Under a drone's wing runs a boom, a tube of 60 mm diameter, and the space between them needs a fairing against wind of 33 m/s and rain. This is its rear half, 80 a year. Stations count aft from the joint with the front half, whose section there is 78 mm wide, round below and nearly square above. The wing's underside lies about 62 mm above the boom's axis and ends at station 292. At station 155 a bracket 16 mm thick and 70 mm wide joins boom to wing and reaches 58 mm above the axis. At station 357 the fairing meets a sleeve of 66 mm diameter. Rain that gets in runs out through a hole in the front half, 153 mm ahead of the joint. It carries no structural load, and is slid on from behind before the sleeve.

The shape runs from nearly square to round and is cut off by an aerofoil, which neither sheet nor tube gives. At 80 a year I print it in PA12 and paint it.

Ahead of its seat on the boom the shell is 1.5 mm thick. It keeps the full 78 mm width past the bracket, with flat sides, so the bracket's square shoulders fit inside. Then it tapers to 66 mm at the sleeve. The top is trimmed to the wing's underside with a gap of 0.3 mm.

Inside, the shell stands clear of the boom and touches it only over the last 45 mm, in a 60.4 mm bore. There it is solid, 2.8 mm thick at the sleeve and up to 16 mm above the boom. That short seat bonds it and centres its rear end, and a longer one would be harder to slide on. But 0.4 mm of play over 45 mm lets the front end, 335 mm from the seat's middle, swing 3 mm each way, and the wing is only 0.3 mm off. So it must be glued with the boom upside down: at the front end a rubber strip 7.5 mm thick is bent round the boom's underside and both sides, and the shell's weight rests on it. Upright, the front end would sag off the strip, since the shell is open above the boom. Once the glue has set, and before the boom goes under the wing, the strip is drawn out through that opening, or it would dam the rain on its way to the hole. From station 247 the top is closed under the trailing edge, since the wing no longer covers it behind station 292.

CAD program (CadQuery, mm):

```python
"""Rear saddle. Y runs aft and Z up from the boom's axis; the joint with the front half, station 0, lies at Y = 353."""

import math
import cadquery as cq

SLIP = 0.3
PRINT_WALL = 1.5
WING_Y, WING_Z, INCIDENCE = 10, 818, 2.3
ROOT_CHORD = 635
WING_FOIL = (0.04, 0.13)  # camber, thickness
EDGE = 0.55  # half the thickness of a trailing edge, where the two skins are bonded
BOOM_Z = 731
BOOM_D = 60
COUPLING_Y = (-272, 978)  # outer ends of the sleeves
SLEEVE_L = 268
SADDLE_FROM, SADDLE_TO = COUPLING_Y[0] + SLEEVE_L, COUPLING_Y[1] - SLEEVE_L
SADDLE_LID = (600, 59)  # y and z from which it is closed under the wing's trailing edge
SADDLE_SPLIT = (SADDLE_FROM + SADDLE_TO) / 2  # two prints
SADDLE_ROWS = ((SADDLE_FROM, 33, 33, 2), (18, 34.5, 41, 2.2), (40, 36.5, 62, 3), (62, 38, 82, 4.5), (90, 39, 90, 6), (130, 39, 90, 6), (350, 39, 90, 6), (530, 39, 90, 6), (590, 38, 80, 4.5), (640, 36, 58, 3), (680, 34, 40, 2.2), (SADDLE_TO, 33, 33, 2))


def blend(rows, at):
    """The row at that station, on curves that pass through the given rows and never overshoot them."""
    knots = [r[0] for r in rows]
    rates = [[(v - u) / (b[0] - a[0]) for u, v in zip(a[1:], b[1:])] for a, b in zip(rows, rows[1:])]
    slopes = [rates[0], *([2 * p * q / (p + q) if p * q > 0 else 0 for p, q in zip(a, b)] for a, b in zip(rates, rates[1:])), rates[-1]]
    k = min(max(sum(t <= at for t in knots) - 1, 0), len(rows) - 2)
    h = knots[k + 1] - knots[k]
    t = (at - knots[k]) / h
    return [(1 + 2 * t) * (1 - t) ** 2 * a + t * (1 - t) ** 2 * h * p + t * t * (3 - 2 * t) * b + t * t * (t - 1) * h * q for a, b, p, q in zip(rows[k][1:], rows[k + 1][1:], slopes[k], slopes[k + 1])]


def spaced(a, b, count):
    return [a + (b - a) * k / (count - 1) for k in range(count)]


def oval(y, half, below, above, full_below=2, full_above=2, count=28):
    """A section across Y; fullness 2 is an ellipse, 6 nearly square."""
    points = []
    for k in range(count):
        c, s = math.cos(math.tau * (k + 0.5) / count), math.sin(math.tau * (k + 0.5) / count)
        high, n = (above, full_above) if s > 0 else (below, full_below)
        r = (abs(c) ** n + abs(s) ** n) ** (-1 / n)
        points.append(cq.Vector(half * r * c, y, high * r * s))
    edge = cq.Edge.makeSpline(points, periodic=True, parameters=list(range(count + 1)))
    return cq.Wire.assembleEdges([edge])


def foil_side(chord, foil, side, inset=0.0):
    """Points of the upper (1) or lower (-1) side of a four-digit aerofoil, from its nose aft, inset from the surface."""
    def point(root):
        u = root * root
        half = 5 * foil[1] * (0.2969 * root - 0.126 * u - 0.3516 * u ** 2 + 0.2843 * u ** 3 - 0.1036 * u ** 4)
        camber = foil[0] * ((0.8 * u - u * u) / 0.16 if u < 0.4 else (0.2 + 0.8 * u - u * u) / 0.36)
        return cq.Vector(chord * u, chord * (camber + side * half) + side * EDGE * u)

    points = []
    for root in spaced(0, 1, 19):
        way = (point(root + 1e-3) - point(root - 1e-3)).normalized()
        inward = cq.Vector(0, -side) if root == 1 else cq.Vector(way.y, -way.x) * side
        points.append(point(root) + inward * inset)
    return points


def panel_body(chord, foil, inset=0.0):
    upper, lower = (foil_side(chord, foil, side, inset) for side in (1, -1))
    points = lower[::-1] + upper[1:]
    return (
        cq.Workplane("YZ")
        .spline(points, parameters=list(range(len(points))))
        .close()
        .extrude(100, both=True)
    )


def saddle():
    """The pylon between boom and wing, about the boom's axis."""
    def slant(y):
        return 1 + abs(blend(SADDLE_ROWS, y + 0.5)[1] - blend(SADDLE_ROWS, y - 0.5)[1])

    def shell(wall, first, last):
        sections = []
        for f in spaced(0, 1, 34):
            y = first + (last - first) * (0.6 * f + 0.2 * (1 - math.cos(math.pi * f)))
            half, high, full = blend(SADDLE_ROWS, y)
            sections.append(oval(y, half - wall, half - wall, high - wall * slant(y), 2, full))
        return cq.Workplane(obj=cq.Solid.makeLoft(sections))

    wing = (
        panel_body(ROOT_CHORD, WING_FOIL, -SLIP)
        .rotate((0, 0, 0), (1, 0, 0), -INCIDENCE)
        .translate((0, WING_Y, WING_Z - BOOM_Z))
    )
    lid = cq.Workplane("XY").box(100, 100, 50, centered=False).translate((-50, *SADDLE_LID))
    hollow = shell(PRINT_WALL, SADDLE_FROM + 28, SADDLE_TO - 45).cut(lid)
    boom = cq.Workplane("XZ", origin=(0, SADDLE_FROM - 1, 0)).circle((BOOM_D + 0.4) / 2).extrude(-800)
    pylon = shell(0, SADDLE_FROM, SADDLE_TO).cut(hollow).cut(boom).cut(wing)
    return cq.Workplane(obj=max(pylon.solids().vals(), key=lambda s: s.Volume()))


def make_rear_saddle():
    rear = cq.Workplane("XY").box(200, 400, 300, centered=(True, False, True)).translate((0, SADDLE_SPLIT, 0))
    return saddle().intersect(rear)


result = make_rear_saddle()
```
